Right-hand wing panel of a hand-thrown aircraft of up to 2.5 kg and 2.2 m span.

Datum: root leading edge on the flat underside; x outboard, y forward.

- Two panels must carry 2.5 kg at 10 m/s with a lift coefficient of 1.2, and stand 4 g.
- Spar: 12 mm tube, 700 mm long, from the root at y −56.
- Root plate 22 x 109 x 2 mm under the wing, y −25 to −134, with 8.4 mm sleeves at x 11, y −33 and −124.
- Aileron: 410 mm long, ±20°, hinged at the top skin. The hinge passes x 658, y −139, where the aileron's horn stands, and runs 3.6° forward going outboard.
- Its servo, 12.2 mm thick, lies flat with its shaft 44 mm ahead of the hinge. Its lead runs to the root.
- A 4 mm sheet closes spar and lead from below.
- A tower 44 mm wide stands behind y −190 at the centre.
- 3,000 a year.

At 10 m/s the pair needs 0.33 m². A 1 m panel, 200 mm deep at the root and tapering outboard, gives 0.175 m² a side. The section is flat-bottomed and 24 mm thick at the root; the tip rises 45 mm.

Injected foam gives skin, pockets and grooves in one shot from a two-part mould. All the equipment pockets open downward. The round-topped spar groove sets the tube 4 mm above the underside, so the closing sheet lies flush. Beside it runs the lead channel. The servo pocket is 12.7 mm deep and leaves over 4 mm of foam above.

Wing and aileron are each bevelled 15°. The 30° between them leaves room for the 20° throw. Beyond the spar's end the foam works alone, with about 1.5 N m at 4 g, so it needs a load test. A flap line and a second servo pocket are moulded in as well.

CAD program (CadQuery, mm):

```python
"""Right wing. The flat underside lies at z = 200; x and y run from the brief's datum."""

import math
import cadquery as cq

DECK_Z = 200
SPINE = [
    (-261, 14, 150, 296, (4, 4), 190),
    (-218, 19, 150, 296, (3.6, 3), 190),
    (-190, 22, 150, 286, (3, 3), 188),
    (-157, 24, 148, 266, (2.7, 2.7), 185),
    (-120, 26, 140, 251, (2.7, 2.7), 180),
    (-70, 32, 125, 243, (2.7, 2.7), 168),
    (-20, 46, 104, 240, (2.7, 2.6), 150),
    (40, 59, 92, 241, (2.7, 2.6), 140),
    (100, 60, 86, 246, (2.6, 2.6), 137),
]
TOWER_SEAM_Y = -190
WING = [(0, 0, -200, 0, 24, 3.2), (455, -2, -196, 0, 23, 3.2), (872, -24, -170, 0, 18.5, 3.2)]
WING_TIP = [WING[-1], (900, -27, -168, 0.5, 17.5, 3.2), (928, -32, -166, 2, 16, 3.3), (952, -45, -164, 6, 14, 3.5), (972, -68, -161, 15, 12, 4), (988, -100, -158, 29, 10, 5.2), (1000, -136, -154, 45, 9, 6.4)]
AEROFOIL = [(0.8, 0.49), (0.6, 0.79), (0.45, 0.94), (0.3, 1), (0.18, 0.95), (0.09, 0.8), (0.03, 0.58), (0.005, 0.4), (0, 0.3), (0.007, 0.2), (0.035, 0.1), (0.1, 0.03), (0.2, 0)]
AILERON_AT, AILERON_SWEEP, AILERON_SPAN, AILERON_T = (658, -139), 3.6, (-202, 208), 12.3  # the hinge line at the horn; the ends from there
END_GAP, HINGE_GAP, BEVEL = 3, 1, 15
SPAR_Y = -56
SPAR_D = 12
SPAR_L = 700
SPAR_COVER, SPAR_COVER_T = [(26, -42), (26, -104), (868, -86), (868, -54)], 4
CHANNEL_Y, CHANNEL_END, CHANNEL_DEPTH = (-73, -56), 690, 10
FLAP_BAY = (214, 250)
FLAP_LINE_X, FLAP_LINE_Y = 60, -152
ROOT_RECESS = (45, 110), (-52, -39)
WING_SERVO_AHEAD, WING_SERVO_SUNK = 44, 0.5
BOLT_X, BOLT_Y = 11, (-33, -124)  # M4 wing bolts
ROOT_W = 22
ROOT_Y = (-134, -25)
ROOT_T = 2
SLEEVE_D = 8.4
SERVO_W = 12.2


def tan(angle):
    return math.tan(math.radians(angle))


def across(outline, x=(-150, 150)):
    """A side outline (y, z) drawn out across the aircraft."""
    return cq.Workplane("YZ", origin=(x[0], 0, 0)).polyline(outline).close().extrude(x[1] - x[0])


def peg(a, length, d, draft):
    """A round upright body from a, d across at a, that widens by the draft."""
    return cq.Solid.makeCone(d / 2, d / 2 + length * tan(draft), length, cq.Vector(*a), cq.Vector(0, 0, 1))


def pad(x, y, z, r=1.5, draft=1.5):
    """A block with round corners that narrows from z[0] to z[1]: a pocket, boss or window."""
    width, depth, height = x[1] - x[0], y[1] - y[0], z[1] - z[0]
    inset = abs(height) * tan(draft)
    wide = cq.Sketch().rect(width, depth).vertices().fillet(r)
    narrow = cq.Sketch().rect(width - 2 * inset, depth - 2 * inset).vertices().fillet(r - inset)
    return (
        cq.Workplane("XY", origin=(sum(x) / 2, sum(y) / 2, z[0]))
        .placeSketch(wide, narrow.moved(cq.Location(cq.Vector(0, 0, height))))
        .loft(ruled=True)
    )


def groove(x, y, face, height, d):
    """A round-topped channel along x for a rod whose centre lies height above the face."""
    z, flare = face + height, d / 2 + (height + 1) * tan(1.5)
    return (
        cq.Workplane("YZ", origin=(x[0], 0, 0))
        .moveTo(y - d / 2, z)
        .threePointArc((y, z + d / 2), (y + d / 2, z))
        .lineTo(y + flare, face - 1)
        .lineTo(y - flare, face - 1)
        .close()
        .extrude(x[1] - x[0])
    )


def aerofoil(x, front, back, rise, thick, edge):
    blunt = edge - thick * WING[0][5] / WING[0][4]
    points = [cq.Vector(x, front + (back - front) * u, DECK_Z + rise + thick * v + blunt * max(u - 0.3, 0) ** 2 * 2) for u, v in AEROFOIL]
    low, high = cq.Vector(x, back, DECK_Z + rise), cq.Vector(x, back, DECK_Z + rise + edge)
    shares = [(1, 0.13), *AEROFOIL]
    knots = [0.0]
    for a, b in zip(shares, shares[1:]):
        knots.append(knots[-1] + math.hypot(b[0] - a[0], 0.12 * (b[1] - a[1])))
    skin = cq.Edge.makeSpline(
        [high, *points],
        tangents=[(points[0] - high) * (1 / knots[1]), cq.Vector(0, back - front, 0)],
        parameters=knots,
        scale=False,
    )
    return cq.Wire.assembleEdges([skin, cq.Edge.makeLine(points[-1], low), cq.Edge.makeLine(low, high)])


def wing_body():
    inner = cq.Solid.makeLoft([aerofoil(*s) for s in WING], True)
    tip = cq.Solid.makeLoft([aerofoil(*s) for s in WING_TIP])
    return cq.Workplane(obj=inner).union(cq.Workplane(obj=tip))


def wing_top(body, x, y):
    """The point of the top skin above x, y."""
    inside = cq.Edge.makeLine(cq.Vector(x, y, 400), cq.Vector(x, y, 0)).intersect(body.val())
    return cq.Vector(x, y, max(v.Z for v in inside.Vertices()))


SPAR_Z = DECK_Z + SPAR_COVER_T + SPAR_D / 2


def aileron_gap():
    """The wing's cut-out for an aileron, in the aileron's frame."""
    lean = lambda z: HINGE_GAP / 2 + (AILERON_T - z) * tan(BEVEL)
    return across([(lean(-2), -2), (lean(20), 20), (-70, 20), (-70, -2)], (AILERON_SPAN[0] - END_GAP, AILERON_SPAN[1] + END_GAP))


def flap_crease(body):
    """The flap's line on the top skin."""
    ends = [wing_top(body, x, FLAP_LINE_Y) for x in (FLAP_LINE_X, WING[1][0] - 8)]
    sections = [
        cq.Wire.makePolygon([p + cq.Vector(lean * z, y, z) for y, z in ((-0.4, -1), (0.4, -1), (1.6, 1), (-1.6, 1))], close=True)
        for p, lean in zip(ends, (-1, 1))
    ]
    return cq.Solid.makeLoft(sections, True)


def make_right_wing():
    # On the wing's underside below the hinge at the horn, x along the hinge
    place = cq.Location(cq.Vector(*AILERON_AT, DECK_Z), cq.Vector(0, 0, 1), AILERON_SWEEP)
    under = DECK_Z - 1
    floor, axis = WING_SERVO_SUNK + SERVO_W, WING_SERVO_AHEAD
    body = wing_body()
    spar_cover = (
        cq.Workplane("XY", origin=(0, 0, DECK_Z + SPAR_COVER_T))
        .polyline(SPAR_COVER)
        .close()
        .offset2D(0.1, "intersection")
        .extrude(-SPAR_COVER_T - 1)
    )
    pockets = [
        aileron_gap().val().moved(place),
        spar_cover,
        groove((-1, SPAR_L + 1), SPAR_Y, DECK_Z, SPAR_Z - DECK_Z, SPAR_D),
        pad((-5, CHANNEL_END), CHANNEL_Y, (under, DECK_Z + CHANNEL_DEPTH - 0.5)),
        pad((-5, ROOT_W + 0.2), (ROOT_Y[0] - 0.2, ROOT_Y[1] + 0.2), (under, DECK_Z + ROOT_T)),
        pad((-9, SPINE[2][1] + 1), (-220, TOWER_SEAM_Y + 0.5), (under, DECK_Z + 12), 1, 1),
        pad(FLAP_BAY, (-103, -70), (under, DECK_Z + floor)),
        pad(*ROOT_RECESS, (under, DECK_Z + SPAR_COVER_T + 1), 3),
        flap_crease(body),
        pad((-1, 18.5), (axis - 12, axis + 25), (-1, floor)).val().moved(place),
        pad((12, 33.8), (axis - 6.6, axis + 24), (-1, floor), 1).val().moved(place),
        across([(FLAP_LINE_Y - 2, under), (FLAP_LINE_Y + 2, under), (FLAP_LINE_Y + 0.5, DECK_Z + 3), (FLAP_LINE_Y - 0.5, DECK_Z + 3)], (FLAP_LINE_X, WING[1][0] - 8)),
        *(peg((BOLT_X, y, under), DECK_Z + 30 - under, SLEEVE_D + 0.1, -0.5) for y in BOLT_Y),
    ]
    wing = body
    for pocket in pockets:
        wing = wing.cut(pocket)
    return wing


result = make_right_wing()
```
